Between an electric actuator and a hydraulic brake cylinder a lever must raise the force. The actuator pushes with up to 500 N over a 50 mm stroke; the cylinder wants up to 1.67 kN and has 20 mm of stroke. Both lie side by side and push on opposite arms. The lever is joined to a steel hub sleeve of 25 mm outside diameter that turns on a post. Each rod ends in an eye on an 8 mm shoulder screw with an M6 thread 11 mm long; the eye's middle lies 6 mm above the lever's upper face. It works inside a dry hull, on three vehicles a year.

The forces ask for a ratio of 3.33, so the arms are 100 and 30 mm long, on opposite sides of the hub. The cylinder then moves 15 of its 20 mm.

A flat plate does this. It is laser-cut from S355, tapped M6 at both pins, and welded to the sleeve in a 25.2 mm hole. Thickness comes from the threads, not from bending: 10 mm gives each screw almost its full thread. At the hub the plate is nearly 50 mm deep, and 500 N x 100 mm = 50 N m makes only about 15 MPa beside the hole.

The arms taper toward the pins, where little bending is left, and keep 12 mm of metal beyond each pin's centre.

CAD program (CadQuery, mm):

```python
"""Brake lever."""

import cadquery as cq

SLEEVE_D = 25
LEVER_T = 10
LEVER_ARMS = (100, 30)

long, short = LEVER_ARMS
corners = [(-long - 12, -10), (0, -25), (short + 12, -12), (short + 12, 12), (0, 25), (-long - 12, 10)]

result = (
    cq.Workplane("XY")
    .polyline(corners)
    .close()
    .extrude(LEVER_T / 2, both=True)
    .edges("|Z and (<Y or >Y)")
    .fillet(30)
    .edges("|Z and (<X or >X)")
    .fillet(7)
    .faces(">Z")
    .workplane(origin=(0, 0, 0))
    .hole(SLEEVE_D + 0.2)
    .faces(">Z")
    .workplane(origin=(0, 0, 0))
    .pushPoints([(-long, 0), (short, 0)])
    .hole(6)
)
```
